We need the piece that joins the right arm's socket to the drone's fuselage and carries a satellite antenna. 100 a year, outdoors in rain.

Datum: centre of the arm joint's face, x outward, z up. The arm's collar, a rounded hexagon 42 wide and 58 high, closes on this face. A 32 mm socket tube ends at x = -4, with a 4.2 mm notch under its mouth. A 30 x 2.5 O-ring seals the 30 mm spigot here. The arm brings a 4 mm key, 22 below the axis and 14 long, and a 3 mm code pin, 12 long, at radius 22 and 140° from the top toward the tail. Two latches hook on M4 shoulder screws at x = -16, one on each flank, and pull 180 N each. The tube takes the arm's bending.

The fuselage wall is about 99 inboard. It leans in 10° below z = -3 and 25° above z = 12, with a 1.7 step at z = -3. The antenna's jack, 10 x 10, tops out at x = -75, z = 65; its lead runs inboard above the tube.

The part has to flow onto a bowed, stepped wall and hold several blind holes, so I print it in PA12 powder and paint it. The walls are 1.2 mm. The joint end is 7 mm thick, with pads behind the latch screws, since the two latches press the collar on this face with 360 N.

The O-ring groove is 1.9 deep, which squeezes the 2.5 cord by 24 %. The tube ends against the groove's floor, and a small lug in its notch sets the turn. The key's slot is radial and flared at its mouth, so the key only clocks the arm and the tube centres it. The code hole is 3.6 wide. Both are closed at the bottom and let no rain in.

The foot spreads 44 fore and aft, 16 up and 20 down for bonding, and its lip climbs before the wall's step so that it stays whole. The antenna's mast is hollow with walls of about 2 mm, tapers from 34 to 25 across, and opens inboard for the lead. The port on top can't fill the whole of the tube's bond: the part is hollow on both sides of the port's boss, and glue runs out there before it gets round to the pads. So coat the last 19 mm of the tube's outside with epoxy before the part slides on. The port only tops up the bond under its boss, and a screw closes it.

The model, in build123d:

```python
"""Right stub."""

import functools
import math
from build123d import *

WHEELBASE = 1690
ARM_Z = 481  # the plane of the arm roots
SIDE_JOINT, DIAGONAL_JOINT = 265, 378  # from the centre to the face where an arm plugs in
GLUE = 0.1  # bond line; on the formed shells a paste fills gaps up to 1
EDGE = 0.5  # the usual chamfer
ARMS = [
    ("front left", 210, DIAGONAL_JOINT, 1, 44),
    ("front right", 150, DIAGONAL_JOINT, -1, -14),
    ("rear left", 330, DIAGONAL_JOINT, 1, 17),
    ("rear right", 30, DIAGONAL_JOINT, -1, -5),
    ("left", 270, SIDE_JOINT, -1, 46),
    ("right", 90, SIDE_JOINT, 1, -51),
]
CLEAR = {3: 3.4, 4: 4.5}
BUTTON_HEAD = {3: (5.7, 1.65, 2), 4: (7.6, 2.2, 2.5)}  # ISO 7380: across, high, key
SMALL_INSERT = 4  # a heat-set insert M3 is as long as it is wide
WALL = 1.2
BELLY_Z = 325
WAIST_Z = 478
LIP_Z = 489
BAND_Z = 493
CROWN_Z = 610
NOSE_R, TAIL_R, WIDEST_X = 210, 290, -10
BELLY_PLAN = (BELLY_Z - 5, -294, 209, 137, 600, 22)
WAIST_PLAN = (WAIST_Z, -377, 258, 166, 880, 32)
SHOULDER_PLAN = (CROWN_Z, -186, 228, 112, 880, 60)
BAND_BLEND = 2
SKIRT_DRAFT = 0.2  # over the height of the lap between the two shells
LAP = WALL + GLUE + 2 * SKIRT_DRAFT
LEAD_HOLE = 8  # a signal lead passes it with its plug
STUB_W, STUB_H, STUB_WALL, STUB_END, STUB_NECK, STUB_LIP, STUB_LAND = 42, 58, 1.2, 7, 24, 1.1, 4
STUB_SCREW_X, STUB_SCREW_Z = -9, 27.2  # it shuts the port that tops up the bond under its boss, and ends 3 outside the socket tube
STUB_BOSS_Z = 28  # the screw's boss ends within the skin, so that its counterbore lets no rain in
STUB_LUG_D, STUB_LUG_R = 4, 15.3  # a lug in a half-round notch of the tube's mouth clocks the stub
SIDE_BLEND = (44, 16, 44, 20)
BLEND_RAILS = 36
LIP_RAMP, LIP_ON_BAND = 10, 0.4  # a stub's lip climbs to the skirt's level before its step, and is thicker on the band, so that it stays whole
SIDE_FLAT = 0.31  # of the height: where the upright sides of arms and stubs end
MAST_R, MAST_TOP, MAST_FOOT_D, MAST_TOP_D = 190, 65, 34, 25
JACK_D = 10
JACK_L = 10
TUBE_D = 32
SOCKET_BORE = 30
SEAL_D = 36.5
SEAL_DEEP = 1.9
SOCKET_IN = 4
COLLAR_FACE = 4
KEY_D = 4
KEY_L = 18
KEY_R = 22
KEY_FLARE = 1.5
CODE_D, CODE_L, CODE_PLAY, CODES = 3, 16, 0.6, {"front left": 24, "front right": -24, "rear left": -48, "rear right": 48, "left": 140, "right": -140}
STUD_X = -16
INSERT_L = 5
LOW = (Align.CENTER, Align.CENTER, Align.MIN)
HIGH = (Align.CENTER, Align.CENTER, Align.MAX)
SIDES = (-1, 1)


def sin(degrees):
    return math.sin(math.radians(degrees))


def cos(degrees):
    return math.cos(math.radians(degrees))


def facing(point, normal, x_dir=None):
    return Plane(point, x_dir=x_dir, z_dir=normal).location


def turned(*profile):
    """A solid of revolution about z from points (radius, z)."""
    with BuildPart() as solid:
        with BuildSketch(Plane.XZ):
            Polygon(*profile, align=None)
        revolve()
    return solid.part


def on_arm(azimuth, out=0):
    """An arm's frame: x outward, from a point so far out on the plane of the roots."""
    return Location((0, 0, ARM_Z), (0, 0, azimuth)) * Pos(out, 0, 0)


def on_flank(side, x):
    """A latch's seat in a joint's frame: z out of the arm's side, x outward along the arm."""
    return facing((x, side * STUB_W / 2, 0), (0, side, 0), (1, 0, 0))


def code_at(name):
    """Where an arm's code pin stands on the joint's face: y and z."""
    return KEY_R * sin(CODES[name]), KEY_R * cos(CODES[name])


def plan(z, nose, tail, half, side_r, corner_r, inset=0.0):
    """The fuselage's outline at one height: four arcs with rounded corners."""
    with BuildSketch(Plane.XY.offset(z)) as outline:
        with Locations((nose + NOSE_R, 0)):
            Circle(NOSE_R - inset)
            Rectangle(WHEELBASE, WHEELBASE, align=(Align.MIN, Align.CENTER))
        with BuildSketch(mode=Mode.INTERSECT):
            with Locations(Location((tail - TAIL_R, 0), 180)):
                Circle(TAIL_R - inset)
                Rectangle(WHEELBASE, WHEELBASE, align=(Align.MIN, Align.CENTER))
        for side in SIDES:
            with Locations((WIDEST_X, side * (side_r - half))):
                Circle(side_r - inset, mode=Mode.INTERSECT)
        fillet([v for v in outline.vertices() if abs(v.Y) > corner_r], corner_r - inset)
    return outline.sketch


def band(z, inset):
    """The outline of the waist band at one height."""
    return z, *WAIST_PLAN[1:], inset + SKIRT_DRAFT * (z - WAIST_Z) / (LIP_Z - WAIST_Z)


def slope(inset):
    """The outlines at the band's upper edge, at the end of its rounding, and at the crown's level."""
    knee, shoulder = band(BAND_Z - inset / 3, inset), (*SHOULDER_PLAN, 1.3 * inset)
    above = [a + (b - a) * BAND_BLEND / (CROWN_Z - BAND_Z) for a, b in zip(knee, shoulder)]
    return knee, *((z, nose + share * inset, *rest) for (z, nose, *rest), share in ((above, 0.4), (shoulder, 0.75)))  # an even wall on the shallow nose


@functools.cache
def flanks():
    """The fuselage's side walls with a bond line round them: what the stub fairings are trimmed to."""
    levels = [(*BELLY_PLAN, -GLUE), (WAIST_Z - 2 * GLUE, *WAIST_PLAN[1:], LAP - GLUE), band(WAIST_Z - GLUE, -GLUE), *slope(-GLUE)]
    with BuildPart() as walls:
        loft([plan(*level) for level in levels], ruled=True)
    return walls.part


def hexagon(x, y0, y1, z0, z1):
    """The section of arms and stubs across x: upright sides, a ridge above and below, round corners."""
    half, mid, small = (z1 - z0) / 2, (z0 + z1) / 2, min(y1 - y0, z1 - z0)
    side, ridge_r, corner_r = SIDE_FLAT * 2 * half, small / 3, small / 4.5
    apex = half
    for _ in range(4):  # the rounded ridge stands at the full height
        apex = half + ridge_r * (math.hypot(1, 2 * (apex - side) / (y1 - y0)) - 1)
    points = [(0, mid - apex), (y1, mid - side), (y1, mid + side), (0, mid + apex), (y0, mid + side), (y0, mid - side)]
    with BuildLine(Plane.YZ.offset(x)) as outline:
        FilletPolyline(*points, radius=[ridge_r, corner_r, corner_r] * 2, close=True)
    return Face(outline.wire())


def section(x, wide, z0, z1, inset=0.0):
    return hexagon(x, inset - wide / 2, wide / 2 - inset, z0 + inset, z1 - inset)


def lip_lift(z):
    """What a stub's lip gains at a height: below the skirt's step, and over the waist band."""
    below = WAIST_Z - ARM_Z - z
    beside = max(0, below, z + ARM_Z - BAND_Z)
    return LAP * min(1, max(0, 2 - below / LIP_RAMP)) * (below > GLUE) + LIP_ON_BAND * max(0, 1 - beside / LIP_RAMP)


def flare(wall, reach, start, inset):
    """A stub's body: straight from start to its neck, then lofted along rails that curve out onto the wall."""
    rim = section(-STUB_NECK, STUB_W, -STUB_H / 2, STUB_H / 2, inset).outer_wire()
    necks, roots, feet, normals = [rim.position_at(k / BLEND_RAILS) for k in range(BLEND_RAILS)], [], [], []
    for neck in necks:
        root, normal = wall.find_intersection_points(Axis(neck, (-1, 0, 0)))[0]
        y, z, _ = Vector(neck.Y / STUB_W, neck.Z / STUB_H).normalized()
        wide = reach[0 if y > 0 else 2] * y * y + reach[1 if z > 0 else 3] * z * z - STUB_LAND * (inset > 0)
        along = Vector(-(y * normal.Y + z * normal.Z) / normal.X, y, z).normalized()
        foot = wall.find_intersection_points(Axis(root + along * wide + normal * STUB_W, -normal))[0][0]
        roots.append(root + normal * (STUB_LIP - inset))
        feet.append(foot + normal * (STUB_LIP - 1.8 * inset + lip_lift(foot.Z) * (inset == 0)))
        normals.append(normal)
    for _ in range(4):
        roots, normals = ([(a + 2 * b + c) / 4 for a, b, c in zip(ring[-1:] + ring, ring, ring[1:] + ring)] for ring in (roots, normals))
    roots = [Vector(root.X, neck.Y, neck.Z) for root, neck in zip(roots, necks)]
    rails = [Edge.make_bezier(neck, 0.6 * root + 0.4 * neck, 0.65 * root + 0.35 * foot + normal * (foot - root).length / 20, foot) for neck, root, foot, normal in zip(necks, roots, feet, normals)]
    rings = [[Vector(start, neck.Y, neck.Z) for neck in necks], *([rail.position_at(k / 8) for rail in rails] for k in range(9)), [foot - (10 - 6 * inset) * normal for foot, normal in zip(feet, normals)]]
    mouth, *loops, buried = (Wire(Edge.make_spline(ring, periodic=True, parameters=list(range(BLEND_RAILS + 1)))) for ring in rings)
    heart = Vertex((sum(roots, Vector()) - (STUB_H - 8 * inset) * sum(normals, Vector())) / BLEND_RAILS)
    skins = [Shell.make_loft(wires) for wires in ([mouth, loops[0]], loops, [loops[-1], buried], [buried, heart])]
    return Solid(Shell([Face(mouth), *(face for skin in skins for face in skin.faces())]))


def stub(name, reach):
    """A fairing that blends a socket tube into the fuselage; built on the joint's face, x outward."""
    azimuth, joint = next(arm[1:3] for arm in ARMS if arm[0] == name)
    wall = on_arm(azimuth, joint).inverse() * flanks()
    key_deep, code_deep, slot = KEY_L - COLLAR_FACE + 1, CODE_L - COLLAR_FACE + 1, (KEY_D + 0.3) / 2
    with BuildPart() as fairing:
        add(flare(wall, reach, 0, 0))
        add(flare(wall, reach, -STUB_END, STUB_WALL), mode=Mode.SUBTRACT)
        add(wall, mode=Mode.SUBTRACT)
        Box(STUB_NECK - 1, STUB_W - STUB_WALL, 2 * INSERT_L + 2, align=(Align.MAX, Align.CENTER, Align.CENTER))  # pads for the hook studs
        Box(SMALL_INSERT + 1 - STUB_SCREW_X, 2 * SMALL_INSERT + 1, STUB_BOSS_Z, align=(Align.MAX, Align.CENTER, Align.MIN))  # boss for the screw
        Box(key_deep + 1.5, KEY_D + 4, STUB_H / 2 - STUB_WALL - 0.2, align=(Align.MAX, Align.CENTER, Align.MAX))  # the pins' holes are blind, and let no rain in
        with BuildSketch(Plane.YZ):
            with Locations(code_at(name)):
                Circle(CODE_D / 2 + 2.2)
        extrude(amount=-code_deep - 1.5)
        with BuildSketch(Plane.YZ.offset(-SOCKET_IN)):
            Circle(TUBE_D / 2 + GLUE)
        extrude(amount=-STUB_NECK, mode=Mode.SUBTRACT)
        with Locations((-SOCKET_IN, 0, -STUB_LUG_R)):
            Cylinder(STUB_LUG_D / 2, STUB_WALL, align=HIGH)
        with Locations(Rot(0, 90, 0)):
            CounterBoreHole(SOCKET_BORE / 2 + 0.2, SEAL_D / 2, SEAL_DEEP, SOCKET_IN + 1)
        with BuildSketch(Plane.XY.offset(-KEY_R)):  # a flared radial slot for the key: it only clocks the arm
            half = [(0, slot + KEY_FLARE), (-KEY_FLARE, slot), (-key_deep, slot)]
            Polygon(*half, *[(x, -y) for x, y in reversed(half)], align=None)
        extrude(amount=KEY_D / 2 + 0.6, both=True, mode=Mode.SUBTRACT)
        with Locations(facing((0, *code_at(name)), (1, 0, 0))):
            CounterSinkHole((CODE_D + CODE_PLAY) / 2, (CODE_D + CODE_PLAY) / 2 + EDGE, code_deep, 90)
        with Locations(*[on_flank(side, STUD_X) for side in SIDES]):
            Hole(INSERT_L / 2, 2 * INSERT_L)
        with Locations((STUB_SCREW_X, 0, STUB_SCREW_Z)):
            Cylinder(BUTTON_HEAD[3][0] / 2 + 0.3, STUB_END, align=LOW, mode=Mode.SUBTRACT)
            CounterBoreHole(CLEAR[3] / 2, SMALL_INSERT / 2, SMALL_INSERT + 1, STUB_H / 2)
    return fairing.part


@functools.cache
def make_left_stub():
    foot = STUB_H / 2 - 8
    with BuildPart() as fairing:
        add(stub("left", SIDE_BLEND))
        with Locations((MAST_R - SIDE_JOINT, 0)):  # the antenna's mast
            add(turned((0, foot), (MAST_FOOT_D / 2, foot), (MAST_TOP_D / 2 + 1, STUB_H / 2 + 10), (MAST_TOP_D / 2, MAST_TOP), (0, MAST_TOP)))
            add(turned((0, foot - 1), (MAST_FOOT_D / 2 - 2, foot - 1), (MAST_TOP_D / 2 - 1, STUB_H / 2 + 9), (MAST_TOP_D / 2 - 2, MAST_TOP - JACK_L), (JACK_D / 2 + GLUE, MAST_TOP - JACK_L), (JACK_D / 2 + GLUE, MAST_TOP), (0, MAST_TOP)), mode=Mode.SUBTRACT)
            with Locations((-MAST_FOOT_D / 2, 0, foot)):  # way for its lead
                Box(MAST_FOOT_D / 2, LEAD_HOLE, LEAD_HOLE, mode=Mode.SUBTRACT)
    return fairing.part


part = make_left_stub()
plane = Plane.XZ

with BuildPart() as other:
    add(mirror(part, plane, mode=Mode.PRIVATE))

result = other.part
```
